This is the backbone of a camera and gripper head, which is built on a bench and then screwed to an adapter on a robot's wrist. With the tool axis as origin and y up, the adapter behind is 4 mm thick, 74 mm wide and reaches from y = -37 to 40, with M4 screws from behind at (±30, ±30), 4 mm dowels at (±26, 1) and four M6 button heads, 10.5 mm wide and 3.3 high, standing out on a 50 mm circle at 45°; in front, a gripper mount takes M4 screws at (±26, -7) and (±26, 9) and the same dowels, and an electronics box, 74 mm wide from y = -70 to -19, is held from behind by 2.9 mm screws at (±32, -65) and (±32, -24). A 4.5 mm lead passes at (2, -57), the wrist can load the head with 28 N·m, and 300 are needed a year in damp air.

Everything in the head hangs on this piece, so it needs true faces and good threads. I mill it from 6061-T6, 74 x 110 x 10 mm.

A step 4 mm deep takes the adapter, so the back is flush. The 6 mm left there gives M4 threads 1.5 diameters. Four pockets, 11.5 mm wide and 4 mm deep, swallow the M6 heads and leave 2 mm in front.

The two dowels go right through and locate adapter and mount together. At 28 N·m each carries 28 / 0.052 = 540 N, or 43 MPa in shear. The box's screw heads are sunk from behind and bear on 3.4 mm of metal.

A 6.6 mm hole takes the lead's grommet. The top corners are cut off by 11 mm. Tumbling breaks the edges before painting.

The part in build123d (millimetres):

```python
"""Head plate."""

import math
from collections import namedtuple
from build123d import *

PITCH = {2: 0.4, 2.5: 0.45, 3: 0.5, 4: 0.7, 5: 0.8, 6: 1, 8: 1, 10: 1.5}  # coarse, but for M8, which is the fine thread
CLEAR = {2.5: 2.9, 3: 3.4, 4: 4.5, 6: 6.6, 8: 9}
DRILL_POINT = 0.3  # of the diameter, 118 degrees
ISO_PCD = 50
PLATE_W = 74
PLATE_TOP = 40
PLATE_BOTTOM = -70
PLATE_T = 10
PLATE_CORNER = 11
ADAPTER_T, ADAPTER_BOTTOM, STEP_PLAY = 4, -37, 0.2  # the head is built on the bench and goes on an adapter, which lies in a step of its plate
HEAD_SCREWS = [(x, y) for x in (-30, 30) for y in (-30, 30)]
HEAD_DOWELS = [(-26, 1), (26, 1)]
HEAD_DOWEL_D = 4
BLOCK_SCREWS, BLOCK_SCREW_Z = [(x, y) for x in (-32, 32) for y in (-65, -24)], 6.6
GRIPPER_ENTRY = (2, -57)
MOUNT_SCREWS = [(x, y) for x in (-26, 26) for y in (-7, 9)]
Z = Vector(0, 0, 1)


def polar(r, angle, z=0):
    return Vector(r * math.cos(math.radians(angle)), r * math.sin(math.radians(angle)), z)


def spaced(count, start=0):
    return [start + 360 * k / count for k in range(count)]


def facing(at, way):
    """A place whose +z points the given way."""
    return Plane(Vector(at), z_dir=Vector(way)).location


def shape(points, plane=Plane.XY, radius=0):
    """A polygon that faces along its plane's normal, with its corners rounded."""
    turn = sum(a[0] * b[1] - a[1] * b[0] for a, b in zip(points, points[1:] + points[:1]))
    with BuildSketch(plane) as sketch:
        Polygon(*points[::1 if turn > 0 else -1], align=None)
        if radius:
            fillet(sketch.vertices(), radius)
    return sketch.sketch


def half_section(profile):
    return shape([(d / 2, z) for d, z in profile], Plane.XZ)


def block(xs, ys, zs, mode=Mode.ADD):
    """A box from its limits."""
    with Locations(tuple(sum(v) / 2 for v in (xs, ys, zs))):
        Box(*(abs(b - a) for a, b in (xs, ys, zs)), mode=mode)


Bore = namedtuple("Bore", "at along d depth kind thread", defaults=(0,))  # kind: drill, flat, ream or tap


def drilled(at, along, d, depth, kind="drill"):
    return Bore(Vector(at), Vector(along), d, depth, kind)


def tapped(at, along, d, thread):
    """Drilled four pitches deeper than its thread."""
    return Bore(Vector(at), Vector(along), d, thread + 4 * PITCH[d], "tap", thread)


def cut_holes(holes):
    """Takes the holes out of the part that is being built."""
    tools = []
    for h in holes:
        core = h.d - PITCH[h.d] if h.thread else h.d
        steps = [(h.d, h.thread), (core, h.thread)] if h.thread else []
        with BuildPart() as tool:
            revolve(half_section([(0, 0), (h.d, 0), *steps, (core, h.depth), (0, h.depth + (h.kind != "flat") * DRILL_POINT * core)]), Axis.Z)
        tools.append(facing(h.at, h.along) * tool.part)
    for tool in tools:
        add(tool, mode=Mode.SUBTRACT)


def plate_outline(bottom=PLATE_BOTTOM):
    half, top, corner = PLATE_W / 2, PLATE_TOP, PLATE_CORNER
    return shape([(-half, bottom), (half, bottom), (half, top - corner), (half - corner, top), (corner - half, top), (-half, top - corner)], radius=2)


def plate_holes():
    back = lambda y: ADAPTER_T * (y > ADAPTER_BOTTOM)
    return [*(drilled(polar(ISO_PCD / 2, a, ADAPTER_T), Z, 11.5, 4, "flat") for a in spaced(4, 45)), *(drilled((*p, PLATE_T), -Z, HEAD_DOWEL_D, PLATE_T - ADAPTER_T + 1, "ream") for p in HEAD_DOWELS),
            *(tapped((*p, PLATE_T), -Z, 4, PLATE_T - ADAPTER_T) for p in MOUNT_SCREWS + HEAD_SCREWS), *(drilled((*p, PLATE_T), -Z, CLEAR[3], PLATE_T) for p in BLOCK_SCREWS),
            *(drilled((x, y, back(y)), Z, 6, BLOCK_SCREW_Z - back(y), "flat") for x, y in BLOCK_SCREWS), drilled((*GRIPPER_ENTRY, PLATE_T), -Z, CLEAR[6], PLATE_T)]


with BuildPart() as plate:
    extrude(plate_outline(), amount=PLATE_T)
    block((-PLATE_W, PLATE_W), (ADAPTER_BOTTOM - STEP_PLAY, PLATE_TOP), (0, ADAPTER_T), Mode.SUBTRACT)
    cut_holes(plate_holes())

result = plate.part
```
